- Make the lid of a shrink-wrapped battery: an insulating cover under the film, through which the leads come out.
- Datum: centre of the top, x to the right, y to the back. The wrapped pack is 89.6 x 73 mm there, with edges rounded to 2.5 mm.
- A 2 mm aluminium plate is glued beneath and carries a hand's 100 N. It has a 23 x 31 mm window centred at (11, -6.5) and a 17 x 30 mm notch in the middle of its left edge.
- The leads leave at (11, -10.5). Their connectors are already fitted and must be threaded through: first an XT60 of 15.7 x 8.1 mm on two 3.7 mm wires, then a round socket of 11.8 mm.
- A 22 mm square of foam sticks underneath, round the leads. The film above has a 22 mm hole, and sealant must grip the lid inside it.
- 30,000 packs a year, one lid each.

The connectors set the one feature of this lid, an 18 mm hole. An XT60 measures √(15.7² + 8.1²) = 17.7 mm corner to corner, so it just passes. The 11.8 mm socket then has room beside the two wires.

A larger hole would cost bonding area. At 18 mm, a ring 2 mm wide is left inside the film's 22 mm hole for the sealant, and the foam square below overlaps the hole by at least 2 mm all round.

The lid is a rectangle of 84.6 x 68 mm, which is the pack's top less 2.5 mm at each edge, where the wrap turns down.

Glass-epoxy G10 insulates and is stiff for its thickness. A 0.5 mm sheet is enough over the aluminium, which takes the hand's push. Over the window and the notch the sheet is on its own, and that has to be tested.

It is sheared from sheet and drilled, so it needs no special tool.

The part in OpenSCAD (millimetres):

```openscad
// Top stiffener.

$fn = 96;

COLUMNS = 4;
PITCH = 20.2;
CELL_L = 65;
POCKET_D = 18.6;
HOLDER_WALL = 1.2;
LIP = 1.5;
HOLDER_W = (COLUMNS - 1) * PITCH + POCKET_D + 2 * HOLDER_WALL;
PAPER = 0.25;
PAD = 1;
SIDE_FOAM = 3;
LAMINATE = 0.5;
TAPE = 0.15;
INNER_FILM = 0.15;
OUTER_FILM = 0.2;
EDGE_R = 2.5;
W = HOLDER_W + 2 * (SIDE_FOAM + LAMINATE + TAPE + INNER_FILM + OUTER_FILM);
D = CELL_L + 2 * (PAPER + LIP + PAPER + PAD + LAMINATE + TAPE + INNER_FILM + OUTER_FILM);
FLAT_W = W - 2 * EDGE_R;
FLAT_D = D - 2 * EDGE_R;
TIE_AT = [11, 4.5];
EXIT_AT = [TIE_AT[0], -10.5];
EXIT_D = 18;

module laminate(length, width, thickness = LAMINATE) {
    linear_extrude(thickness)
        square([length, width], center = true);
}

module base_stiffener() {
    laminate(FLAT_W, FLAT_D);
}

module lid() {
    eps = 0.01;
    difference() {
        base_stiffener();
        translate([EXIT_AT[0], EXIT_AT[1], -eps])  // both connectors pass
            cylinder(d = EXIT_D, h = LAMINATE + 2 * eps);
    }
}

lid();
```
